- Needed: 300 a year, for the electrical console that spans a reach truck above its battery.
- Datum: top of the bulkhead, at its rear face and the truck's centre; x forward, y sideways, z up.
- Bulkhead: 20 thick; the console is welded to it. The battery's top lies at z -4, from x 25 to 308.
- End cheeks: inner faces at y ±608, welded on.
- Lid: 331 x 1,214, centred at x 122.5, resting at z 194, with six M5 screws at x ±143.5 from its middle and y 0 and ±560.
- Inside: nine electric units, 100 high at most, and a circuit board on four M4 spacers; about 9 kg with the plug.
- Battery plug on the front: M5 screws at y 434 and 546, z 100; two leads through 25 mm grommets at y 470 and 510, z 125.
- Cables: down a duct behind the bulkhead, y -130 to 50; and out to the rear through 25 mm grommets at y ±565, z 110.

A long box with a flat floor, two walls and a rim for the lid is a single bent section. I make it from 5 mm S235 with four bends: 331 deep, 194 high, 1,216 long, with 32 mm lips turned inward to take the lid's screws. The ends stay open, because the cheeks close them.

Five millimetres lets the M5 screws of units, plug and lid thread straight into the sheet, so there are no loose nuts under a floor that sits 4 mm above the battery. The contents weigh only 9 kg.

Every opening but one is cut in the flat. The floor has a 26 x 180 opening just behind the bulkhead, over the duct. Its rear edge lies only 6 mm from the rear bend: in the flat that is about 12 mm from the bend's middle, and the usual 40 mm die for this sheet bears at 20 mm. Cut first, it would leave the floor 8 mm short of the die there, and the bend would bulge. It can't move forward either, because the bulkhead stands at its front edge. So I have this opening milled from below after bending, before the tray is welded to the bulkhead. A 10 mm cutter follows its 6 mm corners, and each tray takes one more clamping. Grommet holes sit in both walls. The inside bend radius is 6 mm. Cut edges are broken by 0.3 mm for hands and cables.

The part in FreeCAD (millimetres):

```python
"""Console tray. y and z count from the brief's datum, x from 520 behind it: the bulkhead's rear face is at x 520."""

import FreeCAD as App
import Part
from FreeCAD import Vector

POST_GROMMET = (25, 19, 5)
EDGE_BREAK = 0.3  # on cut edges that a hand or a hose meets; flat blanks, sawn ends and notches are dressed by hand at the bench
HALF_W = 625
PLATE = 12
INNER_W = HALF_W - PLATE
BULK_X = 520
BULK_TOP = 1090
PANEL_T = 5
SHELL_T = 8
POST_W = 80
POST_Y = INNER_W - SHELL_T - POST_W / 2
COVER_DUCT = (487, -130, 50)
CONSOLE_X = 810
TRAY_X = 477
TRAY_T = 5
TRAY_TOP = 1284
TRAY_LIP = 32
TRAY_W = INNER_W - PANEL_T
TRAY_MID = (TRAY_X + CONSOLE_X - 2) / 2
LID_L = CONSOLE_X - 2 - TRAY_X
LID_SCREWS = [(x * (LID_L / 2 - 22), y) for x in (-1, 1) for y in (-560, 0, 560)]
MODULES = {"Vehicle computer": ((650, -480), (200, 150, 70)), "Safety controller": ((660, -320), (200, 110, 75)), "Line contactor": ((600, -190), (70, 70, 100)),
           "Main fuse": ((600, -100), (90, 36, 40)), "Minus bar": ((720, -150), (80, 50, 42)), "Control fuses": ((610, 20), (72, 50, 45)),
           "Key relay": ((730, 30), (60, 45, 60)), "Converter": ((650, 150), (170, 100, 60)), "Steering controller": ((650, 490), (160, 130, 60))}
PLUG_AT, PLUG_SIZE, PLUG_LEADS_Z, PLUG_PITCH = (490, 1190), (96, 140, 50), 1215, 40  # on the console's front wall, beside the mast
EAR_L = 16
BOARD_AT = (650, 315)
BOARD_L = 160
BOARD_W = 110
BOARD_INSET = 6
BOARD_HOLES = [(x * (BOARD_L / 2 - BOARD_INSET), y * (BOARD_W / 2 - BOARD_INSET)) for x in (-1, 1) for y in (-1, 1)]
POST_CABLE_Z = 1200
FORE = Vector(1, 0, 0)
AFT = Vector(-1, 0, 0)
FAR = Vector(0, 1, 0)
UP = Vector(0, 0, 1)
SIDES = (-1, 1)  # near, far


def block(x0, x1, y0, y1, z0, z1, way, r):
    """A box whose four edges along way are rounded with r."""
    box = Part.makeBox(x1 - x0, y1 - y0, z1 - z0, Vector(x0, y0, z0))
    return box.makeFillet(r, [e for e in box.Edges if e.tangentAt(e.FirstParameter).cross(way).Length < 1e-6])


def rods(d, way, places):
    """Cylinders through the sheet's thickness, from each place along way."""
    return [Part.makeCylinder(d / 2, TRAY_T, Vector(*place), way) for place in places]


def ears(centre, length):
    """Where the two screws of an electric unit go."""
    return [(centre[0] + s * (length + EAR_L) / 2, centre[1]) for s in SIDES]


def make_console_tray():
    rear, front, height, r = TRAY_X, CONSOLE_X - 2, TRAY_TOP - BULK_TOP, 2 * TRAY_T + 1
    tray = block(rear, front, -TRAY_W, TRAY_W, 0, height, FAR, r)
    tray = tray.cut(block(rear + TRAY_T, front - TRAY_T, -TRAY_W, TRAY_W, TRAY_T, height - TRAY_T, FAR, r - TRAY_T))
    # open between the lips
    tray = tray.cut(Part.makeBox(front - rear - 2 * TRAY_LIP, 2 * TRAY_W, height, Vector(rear + TRAY_LIP, -TRAY_W, height / 2)))

    cuts = rods(5, UP, [(x, y, 0) for at, size in MODULES.values() for x, y in ears(at, size[0])])
    cuts += rods(4, UP, [(BOARD_AT[0] + x, BOARD_AT[1] + y, 0) for x, y in BOARD_HOLES])
    duct_x = rear + r + TRAY_T + 1
    cuts.append(block(duct_x, BULK_X, COVER_DUCT[1], COVER_DUCT[2], 0, TRAY_T, UP, 6))  # down the duct; milled after bending, since it lies within the die's mouth
    # behind the battery plug
    cuts += rods(POST_GROMMET[0], AFT, [(front, PLUG_AT[0] + s * PLUG_PITCH / 2, PLUG_LEADS_Z - BULK_TOP) for s in SIDES])
    cuts += rods(5, AFT, [(front, y, z) for y, z in ears((PLUG_AT[0], PLUG_AT[1] - BULK_TOP), PLUG_SIZE[0])])
    cuts += rods(5, UP, [(TRAY_MID + x, y, height - TRAY_T) for x, y in LID_SCREWS])
    cuts += rods(POST_GROMMET[0], FORE, [(rear, s * POST_Y, POST_CABLE_Z - BULK_TOP) for s in SIDES])
    tray = tray.cut(cuts)

    # chamfered on both faces along the outline and the duct's opening, but not at round holes
    broken = []
    for edge in tray.Edges:
        if edge.isClosed() or abs(edge.Length - TRAY_T) < 0.05:
            continue
        c = edge.CenterOfMass
        at_end = abs(abs(c.y) - TRAY_W) < 0.01
        at_lip = abs(abs(c.x - TRAY_MID) - (LID_L / 2 - TRAY_LIP)) < 0.01
        at_duct = duct_x - 0.01 < c.x < BULK_X + 0.01 and COVER_DUCT[1] - 0.01 < c.y < COVER_DUCT[2] + 0.01
        if at_end or at_lip or at_duct:
            broken.append(edge)
    return tray.makeChamfer(EDGE_BREAK, broken)


result = make_console_tray()
Part.show(result)
```
